Cables and an air union pass down through the hollow tool axis of a robot, and grease from the gears around it must not get in. Your part is the wall between them and turns with the tool.

The datum is the floor of a recess in the tool flange, 106 mm across and 8 deep. The reducer's output face closes over that recess and carries an O-ring, in a groove 94 to 102 across. From there up, the tightest hole round you is 86 mm. At the top a fixed shaft seal, 85 × 100 × 9, sits from 175 to 184 above the datum. The way through must stay 75 clear, like the flange's own bore. Your part may end no higher than 193.

The axis turns at up to 70 rpm, back and forth. The seal is pushed over your upper end at assembly. 300 a year.

Between the 75 mm way and the 85 mm seal there is a wall of 5 mm. That is enough, as the tube carries no load. It is turned from hollow C45 bar, which saves boring out a solid core and can be hardened locally. The wide foot still costs chips: of a bar 106 × 75 and 191 long, 6.6 kg, only 2.1 kg are left.

The foot is 106 across and 7.965 thick. It fills the recess under the reducer's face, so it needs no screws of its own, and its upper side closes the O-ring's groove. It isn't made exactly as thick as the recess is deep: a little more would hold the reducer off the flange, and a little less isn't clamped. So the foot is toleranced 8 −0.02/−0.05 and drawn at the middle of that, and the flange's designer is asked to hold the recess to 8 +0.03/0. That leaves 0.02 to 0.08 over the foot. The flange then seats, and the squeezed O-ring presses the foot to the floor: at 1 N per mm of its length that is 300 N, which at a friction of 0.1 holds about 3 N m on the foot's two sides, against some 1 N m of drag from the seal. Above it the tube is 84.96 outside and passes the 86 mm hole with 0.5 mm to spare.

The part is 191 long. Its top 5 mm taper at 25° down to 80.4, so that the seal's lip slides on without being cut. The full diameter ends at 186, just above the seal. Where the lip runs, the surface is induction-hardened and plunge-ground, because dust and constant reversing would wear a groove in soft steel.

The part in build123d (millimetres):

```python
"""Tool sleeve."""

import math
from collections import namedtuple
from build123d import *

TOOL_Z = -308
UP = (0, 0, 1)
FRONT = (1, 0, 0)
FAR = (0, 1, 0)
SLIP = 0.04  # comes off a shaft or spigot that slides into its H7 bore
LEAD_IN = 0.8
SEAL_ENTRY, SEAL_LEAD = {32: 29.2, 50: 46.4, 62: 58.1, 75: 70.7, 85: 80.4, 110: 104.7}, 25  # DIN 3760: where a track's lead-in starts, and its angle
Eye = namedtuple("Eye", "x y r")  # in an outline: a round end about this centre


def tangents(circles):
    """Heading of the line that leaves each circle for the next; a negative radius is a hollow."""
    return [math.atan2(v - y, u - x) + math.asin((r - s) / math.hypot(u - x, v - y))
            for (x, y, r), (u, v, s) in zip(circles, circles[1:] + circles[:1])]


def chamfered(corner, *neighbours):
    if len(corner) == 2 or corner[2] >= 0:
        return [corner]
    here = Vector(corner[:2])
    return [tuple(here + (here - Vector(p[:2])).normalized() * corner[2])[:2] for p in neighbours]


def outline(corners, inset=0):
    """A closed wire through corners (x, y), (x, y, radius) or (x, y, -chamfer) and round Eyes, moved inward by inset."""
    corners = [p for a, c, b in zip(corners[-1:] + corners, corners, corners[1:] + corners[:1]) for p in chamfered(c, a, b)]
    if sum(a[0] * b[1] - a[1] * b[0] for a, b in zip(corners, corners[1:] + corners[:1])) < 0:
        corners = corners[::-1]
    ways, circles = tangents([c if isinstance(c, Eye) else (*c[:2], 0) for c in corners]), []
    for k, c in enumerate(corners):
        turn = math.remainder(ways[k] - ways[k - 1], math.tau)
        r, mid = math.copysign(c[2], turn) if len(c) > 2 else 0, ways[k - 1] + turn / 2
        reach = r / math.cos(turn / 2)
        circles.append(c if isinstance(c, Eye) else (c[0] - reach * math.sin(mid), c[1] + reach * math.cos(mid), r))

    def on(k, way):
        x, y, r = circles[k % len(circles)]
        return Vector(x + (r - inset) * math.sin(way), y - (r - inset) * math.cos(way))

    edges = []
    for k, (_, _, r) in enumerate(circles):
        if r:
            turn = (ways[k] - ways[k - 1]) % math.copysign(math.tau, r)
            edges.append(Edge.make_three_point_arc(on(k, ways[k - 1]), on(k, ways[k - 1] + turn / 2), on(k, ways[k])))
        if (on(k, ways[k]) - on(k + 1, ways[k])).length > 1e-6:
            edges.append(Edge.make_line(on(k, ways[k]), on(k + 1, ways[k])))
    return Wire(edges)


def facing(point, out, x=None):
    """A place whose z points along out."""
    return Plane(point, x_dir=x or (FRONT if not out[0] else UP if out[1] else FAR), z_dir=out).location


def stepped(start, outside, inside=()):
    """Half section of a turned piece from its steps (diameter, up to), with a lead-in at every edge."""
    def flank(steps, way):
        points, z = [], start
        for k, (d, end) in enumerate(steps):
            first = k == 0 or way * (d - steps[k - 1][0]) > 3 * LEAD_IN
            last = k == len(steps) - 1 or way * (d - steps[k + 1][0]) > 3 * LEAD_IN
            points += [(d / 2 - way * LEAD_IN, z), (d / 2, z + LEAD_IN)] if first else [(d / 2, z)]
            points += [(d / 2, end - LEAD_IN), (d / 2 - way * LEAD_IN, end)] if last else [(d / 2, end)]
            z = end
        return points
    return flank(outside, 1) + (flank(inside, -1)[::-1] if inside else [(0, outside[-1][1]), (0, start)])


def tracked(profile, d, *ends):
    """That half section with a long lead-in at the low (-1) or high (1) end of the track of a seal of bore d."""
    profile, r, entry = list(profile), (d - SLIP) / 2, SEAL_ENTRY[d] / 2
    for end in ends:
        k = [k for k, p in enumerate(profile) if p[0] == r][-(end > 0)]
        z = profile[k + end][1]
        profile[k], profile[k + end] = (r, z - end * (r - entry) / math.tan(math.radians(SEAL_LEAD))), (entry, z)
    return profile


WRIST_DECK = -80
WRIST_FOOT = -195
TOOL_SEAL = (85, 100, 9)
TOOL_OUTPUT = -66
TOOL_BORE = 75
FLANGE_SEAT = WRIST_FOOT + TOOL_OUTPUT - TOOL_Z
SLEEVE_FOOT, SLEEVE_SEAT = 106, 8  # held between the flange and the reducer's face
SLEEVE_PLAY = 0.035  # the foot is so much thinner than its recess, 8 -0.02/-0.05, so that the flange seats; the O-ring holds it down
TOOL_SLEEVE_L = WRIST_DECK + 2 - TOOL_Z - FLANGE_SEAT + SLEEVE_SEAT
TOOL_SLEEVE = tracked(stepped(0, [(SLEEVE_FOOT - SLIP, SLEEVE_SEAT - SLEEVE_PLAY), (TOOL_SEAL[0] - SLIP, TOOL_SLEEVE_L)], [(TOOL_BORE, TOOL_SLEEVE_L)]), TOOL_SEAL[0], 1)
profile = TOOL_SLEEVE
point = (0, 0, 0)
out = UP

with BuildPart() as part:
    revolve(Plane.XZ * Face(outline(profile)), Axis.Z)

result = part.part.moved(facing(point, out))
```
